A miniature type K cable connector needs its main housing. Datums are the mouth and the pins' mid-plane. Two flat pins, 0.8 mm thick, 2.4 and 3.2 mm wide and 7.9 mm apart, enter 11 mm and must not go in reversed. Above each lies a sprung contact 3.4 mm wide, fitted from the rear, needing height up to 1.9 mm above the mid-plane. It pushes up with about 9 N, and ends in a pad under an M2 screw 15 mm behind the mouth. Cable of 2.4 to 3 mm enters at the rear through a 5.5 mm grommet. A removable cover, held by two M1.6 screws, gives access to the terminals. A twin connector's mid-plane lies 10 mm below. Working temperature reaches 100 °C, and 4,000 are needed a year.

Glass-filled nylon insulates, stays stiff and bears 130 °C. At 4,000 a year moulding pays, because slots and blind chambers would be slow to mill.

The body is 24 × 16.5 × 8 mm, which leaves 2 mm to its twin. The front 10.5 mm is full height, so the contacts push against a solid roof. Behind it only the lower half remains, open for wiring.

The slots are 1 mm high and 0.2 mm wider than their pins. The 3.2 mm pin can't enter the 2.6 mm slot, which prevents reversal. Each slot has a funnel, and a step at 11 mm stops the pin. A front slide cores the slots, a rear slide the 3.6 mm wide chambers.

A rib 1.2 mm thick parts the terminals. Through holes take brass inserts for the screws, and pockets underneath thin the heavy nose. A 2.7 mm cross hole between the chambers leaves 0.8 mm walls.

CAD program (FreeCAD, mm):

```python
"""Connector body."""

import math

import FreeCAD as App
import Part
from FreeCAD import Vector

PITCH, STRIP_T = 7.9, 0.8
STRIP_W = {"KP": 2.4, "KN": 3.2}
LEG_Y = {"KP": PITCH / 2, "KN": -PITCH / 2}
BLADE_ENGAGED = 11
PLUG_L = 24
PLUG_W = 16.5
PLUG_H = 8
NOSE_L = 10.5
NOSE_R = 1
TAIL_R = 2.5
EDGE_R = 0.6
INSIDE_R = 0.4
DRAFT = 1
GRIP_X, GRIP_PITCH, GRIPS, GRIP_R, GRIP_DEPTH = -13, 4, 3, 2.5, 0.5
EYE_X, EYE_SINK_D = -5.5, 4.2
EYE_D, EYE_SINK = 2.7, 1.3  # the cross hole narrows between the chambers
COVER_SCREWS = [(-20, y) for y in (5.5, -5.5)]
CABLE_D = 3.8
OVERRUN = 1  # of the cores, past the wall that they pierce
SLOT_H, SLOT_PLAY = 1, 0.2  # the blade's guide, without draft
FUNNEL_L, FUNNEL_ANGLE = 0.5, 40  # lead-in all round the slot
CHAMBER_X, CHAMBER_W = -0.9, 3.6  # for contact and spring, behind the front wall
CHAMBER_FLOOR, CHAMBER_ROOF, CORE_DRAFT = 0.1, 1.9, 0.5
TERMINAL_X = -15
ROOM_X = -17.4
TERMINALS = [(TERMINAL_X, y) for y in LEG_Y.values()]
RIB_L, RIB_W, RIB_H = 5, 1.2, 2.4  # barrier between the terminals
POCKET_X, POCKET_Y, POCKET_L, POCKET_W, POCKET_DEPTH = -7, 4.4, 11, 3.4, 2.2  # coring underneath
GROMMET_X = -21.3
GLAND_D, GLAND_L = 5.1, 3.4  # the grommet fills 70 to 83% of the room round the cable
INSERT_WALL = 0.5
COVER_SCREW = (1.6, 5, 3.2, 1.3)
TERMINAL_SCREW = (2, 3, 4, 1.6)


def rounded_block(centre, length, width, height, tail_r, nose_r):
    """An upright block with rounded corners that narrows upward by the draft."""
    wires = []
    for rise in (0, height):
        inset = rise * math.tan(math.radians(DRAFT))
        dx_tail, dx_nose = length / 2 - tail_r, length / 2 - nose_r
        dy_tail, dy_nose = width / 2 - tail_r, width / 2 - nose_r
        corners = (
            (dx_nose, dy_nose, nose_r, 0),
            (-dx_tail, dy_tail, tail_r, 90),
            (-dx_tail, -dy_tail, tail_r, 180),
            (dx_nose, -dy_nose, nose_r, 270),
        )
        arcs = [
            Part.makeCircle(r - inset, centre + Vector(x, y, rise), Vector(0, 0, 1), angle, angle + 90)
            for x, y, r, angle in corners
        ]
        edges = []
        for arc, following in zip(arcs, arcs[1:] + arcs[:1]):
            start = arc.valueAt(arc.LastParameter)
            end = following.valueAt(following.FirstParameter)
            edges += [arc, Part.makeLine(start, end)]
        wires.append(Part.Wire(edges))
    return Part.makeLoft(wires, True, True)


def tapered_block(centre, half_u, half_v, path, growth):
    """A block on a rectangle, each side of which moves out by growth along the path."""
    wires = []
    for c, grow in ((centre, 0), (centre + path, growth)):
        u = half_u * (1 + grow / half_u.Length)
        v = half_v * (1 + grow / half_v.Length)
        wires.append(Part.makePolygon([c - u - v, c + u - v, c + u + v, c - u + v, c - u - v]))
    return Part.makeLoft(wires, True, True)


def housing_half():
    """The connector's outer shape above its joint, with finger grips along both sides."""
    half = rounded_block(Vector(-PLUG_L / 2, 0, 0), PLUG_L, PLUG_W, PLUG_H / 2, TAIL_R, NOSE_R)
    grip_top_r = GRIP_R + PLUG_H * math.tan(math.radians(DRAFT))
    grip_y = PLUG_W / 2 + GRIP_R - GRIP_DEPTH
    for i in range(GRIPS):
        x = GRIP_X + (i - (GRIPS - 1) / 2) * GRIP_PITCH
        for y in (-grip_y, grip_y):
            half = half.cut(Part.makeCone(GRIP_R, grip_top_r, PLUG_H, Vector(x, y, 0)))
    rim = [e for e in half.Edges if e.CenterOfMass.z > PLUG_H / 2 - 0.001]
    return half.makeFillet(EDGE_R, rim)


def cable_way():
    """The cable entry and the grommet's seat, half in the body and half in the cover."""
    along = Vector(1, 0, 0)
    cable = Part.makeCylinder(CABLE_D / 2, PLUG_L + ROOM_X + OVERRUN, Vector(-PLUG_L, 0, 0), along)
    gland = Part.makeCylinder(GLAND_D / 2, GLAND_L, Vector(GROMMET_X - GLAND_L / 2, 0, 0), along)
    return cable.fuse(gland)


def slots():
    """A narrow and a wide guide for the blades, each with a funnel; the step at their end is the stop."""
    ways = []
    z = (SLOT_H - STRIP_T) / 2
    funnel = FUNNEL_L + OVERRUN
    for leg, y in LEG_Y.items():
        width = STRIP_W[leg] + SLOT_PLAY
        guide = Part.makeBox(
            BLADE_ENGAGED - FUNNEL_L, width, SLOT_H, Vector(-BLADE_ENGAGED, y - width / 2, z - SLOT_H / 2)
        )
        throat = tapered_block(
            Vector(-FUNNEL_L, y, z),
            Vector(0, width / 2, 0),
            Vector(0, 0, SLOT_H / 2),
            Vector(funnel, 0, 0),
            funnel * math.tan(math.radians(FUNNEL_ANGLE)),
        )
        ways.append(guide.fuse(throat))
    return ways


def chambers():
    """The rooms for contacts and springs, open toward the terminals."""
    length = NOSE_L + OVERRUN + CHAMBER_X
    return [
        tapered_block(
            Vector(CHAMBER_X, y, (CHAMBER_FLOOR + CHAMBER_ROOF) / 2),
            Vector(0, CHAMBER_W / 2, 0),
            Vector(0, 0, (CHAMBER_ROOF - CHAMBER_FLOOR) / 2),
            Vector(-length, 0, 0),
            length * math.tan(math.radians(CORE_DRAFT)),
        )
        for y in LEG_Y.values()
    ]


housing = housing_half()
behind_nose = Part.makeBox(PLUG_L, 2 * PLUG_W, 2 * PLUG_H, Vector(-NOSE_L - PLUG_L, -PLUG_W, -PLUG_H))
nose = housing.cut(behind_nose.rotated(Vector(-NOSE_L, 0, 0), Vector(0, 1, 0), DRAFT))
base = housing.rotated(Vector(0, 0, 0), Vector(1, 0, 0), 180)
rib = tapered_block(
    Vector(-NOSE_L - RIB_L + (RIB_L + RIB_W) / 2, 0, 0),
    Vector((RIB_L + RIB_W) / 2, 0, 0),
    Vector(0, RIB_W / 2, 0),
    Vector(0, 0, RIB_H),
    -RIB_H * math.tan(math.radians(DRAFT)),
)
body = base.fuse(nose).fuse(rib).removeSplitter()

for y in (POCKET_Y, -POCKET_Y):
    pocket = rounded_block(
        Vector(POCKET_X, y, -PLUG_H / 2), POCKET_L, POCKET_W, POCKET_DEPTH, NOSE_R, NOSE_R
    )
    rim = [e for e in pocket.Edges if e.CenterOfMass.z > -PLUG_H / 2 + POCKET_DEPTH - 0.001]
    body = body.cut(pocket.makeFillet(INSIDE_R, rim))

for core in slots() + chambers() + [cable_way()]:
    body = body.cut(core)

body = body.cut(Part.makeCylinder(EYE_D / 2, PLUG_H, Vector(EYE_X, 0, -PLUG_H / 2)))
body = body.cut(Part.makeCylinder(EYE_SINK_D / 2, EYE_SINK, Vector(EYE_X, 0, PLUG_H / 2 - EYE_SINK)))
for screw, places in ((COVER_SCREW, COVER_SCREWS), (TERMINAL_SCREW, TERMINALS)):
    for x, y in places:
        body = body.cut(Part.makeCylinder(screw[0] / 2 + INSERT_WALL, PLUG_H / 2, Vector(x, y, -PLUG_H / 2)))

result = body.removeSplitter()
Part.show(result)
```
